An open steering gear on an outdoor robot runs in grease inside a fixed sheet skirt, and this part closes the space from below. The gear is 260 mm across its teeth and is held down on the steering arm by eight M10 screws on a 170 mm circle; the arm's hub, 130 mm across, stands up through the middle with a weld of up to 8 mm round its foot. The skirt is 269 mm outside, ends 5 mm above the arm and must never be touched; 80 are needed a year.

A floor that turns with the gear needs no fixing of its own: it can lie between gear and arm, under the gear's screws. That calls for a flat sheet of even thickness, so I cut it by laser from 2 mm DC01. It is zinc plated, because a thick coat of paint would settle under the screws.

The disc is 280 mm across and reaches 5.5 mm past the skirt all round, so grease that creeps down the skirt lands on it. With 2 mm of sheet, 3 mm stay free under the skirt's edge.

The 148 mm bore leaves 9 mm round the hub, of which the largest weld takes up 8 mm. The 11 mm holes let the disc sit 0.5 mm off centre on its screws, so 0.5 mm stays free at worst. With a bore of 146 mm the disc's edge could ride up on a full weld by that 0.5 mm, and the disc then wouldn't lie flat. Between bore and screw holes 5.5 mm of sheet remain. Eight 11 mm holes pass the screws. Outside the teeth only 10 mm stand free, so the rim needs no fold to stay stiff.

The part in build123d (millimetres):

```python
"""Gear disc. Turns with the gear, and is the floor of its case"""

from math import cos, radians, sin
from build123d import *

HUB_D = 130
GEAR_PCD = 170
GEAR_SCREWS = 8
GEAR_DISC_D = 280
GEAR_DISC_T = 2
CLEAR = {3: 3.4, 4: 4.5, 5: 5.5, 6: 6.6, 8: 9, 10: 11, 12: 13.5, 16: 17.5}  # ISO 273 medium
ON = (Align.CENTER, Align.CENTER, Align.MIN)


def polar(r, angle):
    return r * cos(radians(angle)), r * sin(radians(angle))


def circle_of(pcd, count, start=0):
    return [polar(pcd / 2, start + 360 * k / count) for k in range(count)]


def holes(points, d, depth, plane=Plane.XY):
    """Holes that start on the plane and run along its normal."""
    with BuildSketch(plane, mode=Mode.PRIVATE) as sketch:
        with Locations(*points):
            Circle(d / 2)
    extrude(sketch.sketch, depth, mode=Mode.SUBTRACT)


with BuildPart() as part:
    Cylinder(GEAR_DISC_D / 2, GEAR_DISC_T, align=ON)
    Hole(HUB_D / 2 + 9)  # clears the hub's weld of 8, even with the disc 0.5 off centre on its screws
    holes(circle_of(GEAR_PCD, GEAR_SCREWS, 22.5), CLEAR[10], GEAR_DISC_T)

result = part.part
```
